A roller cage in a small linear guide can creep along its raceway, and each end of the two moving guide bars must be closed to catch it, which takes 12,000 pieces a year. From the row's centre line, the bar's end face reaches from 0.5 to 10 mm outward and has one M2.5 thread at 4 mm, level with the row; the cage extends 1.3 mm to either side of the line, and the fixed rail's own end plates pass 0.4 mm to its other side. The floor of the moving table lies 2.8 mm below the line, and the only load is the push of the creeping cage.

A flat plate is enough for so light a push, and at 12,000 a year it is blanked from 1.5 mm stainless 304 strip and countersunk.

It measures 7.8 x 5.2 mm with the hole in the middle. Its inner edge therefore ends 0.1 mm short of the row's centre line. It covers 1.2 mm of the cage's end, yet passes the rail's plates with 0.5 mm to spare.

One countersunk M2.5 screw holds it. The lower edge lies 0.2 mm above the table's floor, which keeps the plate from turning far if the screw slackens. The outline is the same both ways round, so it fits all four bar ends. Corners of 0.8 mm radius suit the blanking tool.

The part in FreeCAD (millimetres):

```python
"""Bar stopper. The origin is the screw's centre on the bar's end face, 4 mm outward of the row's centre line; z points away from the bar."""

import FreeCAD as App
import Part
from FreeCAD import Vector

CLEAR = {2.5: 2.7, 3: 3.4, 4: 4.5}
STOPPER_T = 1.5
STOPPER_H = 5.2
STOPPER_R = 0.8
STOPPER_M = 2.5
STOPPER_SINK = 4.5
BAR_STOPPER_W = 7.8

plate = Part.makeBox(BAR_STOPPER_W, STOPPER_H, STOPPER_T, Vector(-BAR_STOPPER_W / 2, -STOPPER_H / 2, 0))
upright = [e for e in plate.Edges if e.BoundBox.ZLength > STOPPER_T / 2]
plate = plate.makeFillet(STOPPER_R, upright)

# 90 degree countersink: the cone is as deep as its radius
sink_r = STOPPER_SINK / 2
hole = Part.makeCylinder(CLEAR[STOPPER_M] / 2, STOPPER_T + 2, Vector(0, 0, -1))
sink = Part.makeCone(0, sink_r, sink_r, Vector(0, 0, STOPPER_T - sink_r))

result = plate.cut(hole).cut(sink)
Part.show(result)
```
